- Job: holds a detachable rotor arm on a drone's side frame and houses the fixed half of its cable connector.
- Datum: the point where the arm's axis meets the frame's outer face, at 45° to that face.
- Arm: a spigot 20 mm in diameter enters 30 mm deep. Its flange stops at a mouth 65.3 mm from the datum. A 3 mm key pin stands out to radius 12.1 mm, 8 mm inside the mouth.
- Collar: M26 x 1.5, with 6 mm of thread engaged at the mouth.
- Connector: 15.9 mm in diameter, 7.7 mm long, its face 30.3 mm inside the mouth, held by an M3 set screw. Its leads leave up or down.
- Hull: narrows round the socket from 29 mm on, to a 23.6 mm hole that ends at 47 mm.
- Frame: 6 mm thick; tools can reach its inner face, which must stay flush.
- Load: 30 N upward, 227 mm beyond the mouth.
- 400 a year. Left and right corners are mirror images; one part number is wanted.

The load puts 30 N x 227 mm = 6.8 N m into the mouth, and the bore must run true to the thread. That suits turning, in 6061-T6, with the slanted foot milled afterwards.

The outside is 26 mm for the thread and drops to 23.2 mm where the hull closes round it. The bore steps from 20 to 16 to 14 mm; the last step is the connector's shoulder.

Four M3 threads, 7 mm deep, hold the foot. They run square to the frame while the socket leaves at 45°, so I shift the pattern 3.5 mm sideways. The threads then straddle the axis at half their depth.

The cable port is a slot cut right through, top and bottom, and the screws lie symmetrically about the arm's plane. The piece can therefore be turned over for the other hand, which moves the keyway to the other side. The keyway is 3.1 mm wide and flares at the mouth to catch the pin.

The part in build123d (millimetres):

```python
"""Arm socket, along x. The origin lies on the arm's axis, 70.7 mm inboard of the datum, so the mouth is at x = 136."""

import math
from functools import cache
from build123d import *

ARM_ANGLE = 45
LEAD_IN = 0.5
PITCH = {2: 0.4, 2.5: 0.45, 3: 0.5, 4: 0.7, 6: 1}
FRAME_IN = 44
FRAME_T = 6
FRAME_OUT = FRAME_IN + FRAME_T
SOCKET_D, SOCKET_WAIST_D, SOCKET_WAIST, SOCKET_END = 26, 23.2, (100, 128), 136
SOCKET_FOOT = FRAME_OUT / math.cos(math.radians(ARM_ANGLE))
SOCKET_SCREWS = [(u, z) for u in (-1, 8) for z in (-7, 7)]
SOCKET_THREAD_DEPTH, SOCKET_ROOM_D, SOCKET_ROOM, SOCKET_PORT, SOCKET_PORT_W = 7, 14, 91, (84.5, 97), 9
SPIGOT_D = 20
SPIGOT_L = 30
KEY_SLOT = 3.1
KEY_BACK = 8
KEY_FLARE = 1
PLUG_L = 9
PLUG_SEAT_D = 16
PLUG_GAP = 0.3
RECEPTACLE_L = 7.7
SET_SCREW_L, SET_SCREW_TOP = 4, 9.8
LOW = (Align.CENTER, Align.CENTER, Align.MIN)
CUT = Mode.SUBTRACT
UP = (0, 0, 1)
DOWN = (0, 0, -1)
LEFT = (1, 0, 0)
RIGHT = (-1, 0, 0)
AFT = (0, 1, 0)


def aim(x, y, z, way=UP):
    """The place of a screw: its head bears at x, y, z and looks this way."""
    return Plane((x, y, z), z_dir=way).location


SOCKET_FACE = Pos(SOCKET_FOOT, 0, 0) * Rot(0, 0, -ARM_ANGLE)


def outline(points, plane=Plane.XY):
    """A closed polygon on a plane, to extrude or revolve."""
    return Face(Wire.make_polygon([plane.from_local_coords(p) for p in points]))


def posts(places, d, z0, z1, mode=Mode.ADD):
    """A cylinder along z of each place, from z0 to z1."""
    with Locations(*places), Locations((0, 0, min(z0, z1))):
        Cylinder(d / 2, abs(z1 - z0), align=LOW, mode=mode)


def holes(places, d, z0, z1):
    posts(places, d, z0, z1, CUT)


def tapped(places, d, start, depth):
    """A blind thread from z = -start, with the tap drill's run-on."""
    holes(places, d, -start, -start - depth)
    holes(places, d - PITCH[d], -start, -start - depth - 2 * PITCH[d])


def turned(profile, axis=Axis.Z, mode=Mode.ADD):
    """A (radius, station) profile, revolved about z, x or y."""
    plane = {Axis.Z: Plane.XZ, Axis.X: Plane(Vector(), UP, AFT), Axis.Y: Plane(Vector(), DOWN, LEFT)}[axis]
    revolve(outline(profile, plane), axis, mode=mode)


SPIGOT_START = SOCKET_END - SPIGOT_L
SOCKET_TAPS = [SOCKET_FACE * aim(0, u, z, RIGHT) for u, z in SOCKET_SCREWS]
RECEPTACLE_SEAT = SPIGOT_START - PLUG_GAP - RECEPTACLE_L
RECEPTACLE_SCREW = aim(RECEPTACLE_SEAT + PLUG_L / 2, SET_SCREW_TOP, 0, AFT)


def socket_profiles():
    """Outside and bore of the arm socket, from its mouth."""
    r, waist = SOCKET_D / 2, SOCKET_WAIST_D / 2
    outside = [(r - 1, SOCKET_END), (r, SOCKET_END - 1), (r, SOCKET_WAIST[1] + 1), (r - 1, SOCKET_WAIST[1]), (waist, SOCKET_WAIST[1]), (waist, SOCKET_WAIST[0]),
               (r, SOCKET_WAIST[0]), (r, SOCKET_FOOT - r)]
    bore = [(SPIGOT_D / 2 + LEAD_IN, SOCKET_END), (SPIGOT_D / 2, SOCKET_END - 1.5), (SPIGOT_D / 2, SPIGOT_START - 0.5), (PLUG_SEAT_D / 2, SPIGOT_START - 0.5),
            (PLUG_SEAT_D / 2, RECEPTACLE_SEAT), (SOCKET_ROOM_D / 2, RECEPTACLE_SEAT), (SOCKET_ROOM_D / 2, SOCKET_ROOM)]
    return outside, bore


def keyway_mouth():
    """Half of the keyway's flare, from the socket's mouth."""
    return [(0, KEY_SLOT / 2 + KEY_FLARE), (-1.5 * KEY_FLARE, KEY_SLOT / 2)]


@cache
def make_arm_socket():
    outside, bore = socket_profiles()
    with BuildPart() as p:
        turned([*outside, (0, outside[-1][1]), (0, SOCKET_ROOM), *reversed(bore)], Axis.X)
        with Locations(SOCKET_FACE):
            Box(40, 80, 40, align=(Align.MAX, Align.CENTER, Align.CENTER), mode=CUT)
        tapped(SOCKET_TAPS, 3, 0, SOCKET_THREAD_DEPTH)
        with BuildSketch(), Locations((sum(SOCKET_PORT) / 2, 0)):
            SlotOverall(SOCKET_PORT[1] - SOCKET_PORT[0], SOCKET_PORT_W)
        extrude(amount=SOCKET_D, both=True, mode=CUT)
        with BuildSketch(Plane.XZ), Locations((SOCKET_END, 0)):
            SlotCenterToCenter(2 * (KEY_BACK + 1), KEY_SLOT)
            Polygon(*keyway_mouth(), *((u, -v) for u, v in reversed(keyway_mouth())), align=None)
        extrude(amount=-SOCKET_D, mode=CUT)
        holes([RECEPTACLE_SCREW], 3, SET_SCREW_L, -SET_SCREW_L)
    return p.part


result = make_arm_socket()
```
